A camera drone's centre frame has a floor board and a removable cover above it. This part holds the two apart.

- The floor's top face is z = 0 and the cover's underside is z = 38 mm.
- Both have 2.7 mm holes in line, six of them on a 62 mm radius. The floor is 2 mm thick, the cover 1.5 mm.
- The cover comes off for service with the part staying on the floor.
- If someone lifts the aircraft by its cover, 80 N may hang on two of the six: 40 N of pull each.
- Battery leads pass 11 mm from the axis; stay within 16 mm across.
- Dry air, 0 to 40 °C, with vibration from the rotors.
- 3,000 are needed a year.

The part is a 38 mm long spacer that must take a screw from each end, so that the cover can come off while the floor's screw stays tight. M2.5 suits the 2.7 mm holes. A 5 mm round bar leaves 1.25 mm of wall around the thread. The pull is small: 40 N over 14.7 mm² is under 3 MPa, so the thread sets the diameter, not the load.

Aluminium 6061-T6 is light and takes a thread that can be reopened. The bar is bought at finished diameter, so the lathe only faces, chamfers and taps it. Each end has 8.5 mm of full thread, with the core hole running deeper for the tap. The 0.3 mm chamfers remove the burrs that would hold the boards off the end faces.

CAD program (build123d, mm):

```python
"""Pillar."""

from math import radians, sin, tan
from build123d import *

BRACKET_H = 38
PILLAR_D = 5
PITCH = {2: 0.4, 2.5: 0.45, 3: 0.5}
Z = Vector(0, 0, 1)


def upward(edges):
    face = Face(Wire(edges))
    return face if face.normal_at().Z > 0 else -face


def outline(*corners, r=0):
    """A face through corners (u, v) or (u, v, radius)."""
    if sum(a[0] * b[1] - a[1] * b[0] for a, b in zip(corners, corners[1:] + corners[:1])) < 0:
        corners = corners[::-1]
    points, ends, edges = [Vector(*c[:2]) for c in corners], [], []
    for k, p in enumerate(points):
        radius = corners[k][2] if len(corners[k]) > 2 else r
        back, on = (points[k - 1] - p).normalized(), (points[(k + 1) % len(points)] - p).normalized()
        half = radians(back.get_angle(on)) / 2
        ends.append((p + back * radius / tan(half), p + (back + on).normalized() * radius * (1 / sin(half) - 1), p + on * radius / tan(half)))
    for k, (first, middle, last) in enumerate(ends):
        edges.append(Edge.make_line(ends[k - 1][2], first))
        if first != last:
            edges.append(Edge.make_three_point_arc(first, middle, last))
    return upward(edges)


def rod(d, start, way, length, d_end=None, mode=Mode.ADD):
    plane = Plane(start, z_dir=way)
    add(Solid.make_cone(d / 2, d_end / 2, length, plane) if d_end else Solid.make_cylinder(d / 2, length, plane), mode=mode)


def bore(d, start, way, length, d_end=None):
    rod(d, start, way, length, d_end, Mode.SUBTRACT)


def tapped(d, start, way, depth):
    """A blind metric thread; its core hole runs three pitches further."""
    bore(d, start, way, depth)
    bore(d - PITCH[d], start, way, depth + 3 * PITCH[d])


def turned(*profile, mode=Mode.ADD):
    """Revolves corners (radius, z) about Z."""
    revolve(Plane.XZ * outline(*profile), Axis.Z, mode=mode)


d = PILLAR_D
length = BRACKET_H
thread = 2.5
waist = None

with BuildPart() as part:
    neck = [(d / 2, waist[1]), (waist[0] / 2, waist[1]), (waist[0] / 2, length - waist[1]), (d / 2, length - waist[1])] if waist else []
    turned((0, 0), (d / 2 - 0.3, 0), (d / 2, 0.3), *neck, (d / 2, length - 0.3), (d / 2 - 0.3, length), (0, length))
    if length < 20:
        bore(thread, (0, 0, 0), Z, length)
    else:
        tapped(thread, (0, 0, 0), Z, 8.5)
        tapped(thread, (0, 0, length), -Z, 8.5)

result = part.part
```
